As a robot's scissor lift rises, the rear lower end of each outer arm rolls along the floor plate. This part guides that roller.

Requirements:
- Roller: plastic, 24 mm across and 9 mm wide, axis 27 mm above the floor plate. It lies between 96.2 and 105.2 mm from the robot's centreline; its shaft ends at 105.5 mm. The arm is on the inner side.
- The axis travels from 156 to 194 mm behind the robot's middle.
- The roller presses down with the cargo at the rear and up with the cargo at the front: up to 250 N either way.
- Nothing else keeps the roller from sliding off its shaft.
- Fixing: from below, through two 5.5 mm holes in the floor plate, 103 mm from the centreline and 147 and 203 mm behind the middle.
- Ten a year, indoors.

Because the load changes sign, a flat runway isn't enough: the roller needs a ceiling as well as a floor. I take a 14 × 45 mm flat bar of 6061, saw it 80 mm long and mill one groove along its inner side.

The groove is 24.1 mm high, so the 24 mm roller touches only one face at a time and can turn. It is 10 mm deep, which leaves half a millimetre beyond the shaft's end, and its closed side keeps the roller on. Both ends are open, so the cutter runs straight through; at either end of travel the roller still lies inside the 80 mm length.

Upward load bends the 4 mm side wall. With 250 N about 7 mm from the wall's middle, shared over 30 mm of length, that is some 23 MPa. Below the groove 15 mm of metal remains, enough for two blind M5 threads 10 mm deep.

The part in FreeCAD (millimetres):

```python
"""Roller track."""

import FreeCAD as App
import Part
from FreeCAD import Vector

PITCH = {2: 0.4, 2.5: 0.45, 3: 0.5, 4: 0.7, 5: 0.8, 6: 1, 8: 1.25}
PIVOT_H = 27
ROLLER_D, ROLLER_W = 24, 9
TRACK_L = 80
TRACK_T = 14
TRACK_SCREW = 28
SIDES = (1, -1)


def along_y(points, offset):
    return [(x, y + s * offset) for x, y in points for s in SIDES]


def under(z, points):
    return [Vector(x, y, z) for x, y in points]


def block(xs, ys, zs):
    return Part.makeBox(xs[1] - xs[0], ys[1] - ys[0], zs[1] - zs[0], Vector(xs[0], ys[0], zs[0]))


def recess(shape, spots, d, depth):
    return shape.cut([Part.makeCylinder(d / 2, depth, p) for p in spots])


def tap(shape, spots, m, depth, blind=False):
    """A thread at its major diameter; in a blind hole the tap drill goes two pitches further."""
    shape = recess(shape, spots, m, depth)
    if blind:
        shape = recess(shape, spots, round(m - PITCH[m], 1), depth + 2 * PITCH[m])
    return shape


GROOVE = PIVOT_H - ROLLER_D / 2 - 0.05, PIVOT_H + ROLLER_D / 2 + 0.05


def make_roller_track():
    """Open toward -x, the arm's side. The origin lies on the floor plate, 103 from the robot's centreline and 175 behind its middle."""
    track = block((-TRACK_T / 2, TRACK_T / 2), (-TRACK_L / 2, TRACK_L / 2), (0, PIVOT_H + ROLLER_D / 2 + 6))
    track = track.cut(block((-TRACK_T, ROLLER_W + 1 - TRACK_T / 2), (-TRACK_L, TRACK_L), GROOVE))
    return tap(track, under(0, along_y([(0, 0)], TRACK_SCREW)), 5, 10, blind=True)


result = make_roller_track()
Part.show(result)
```
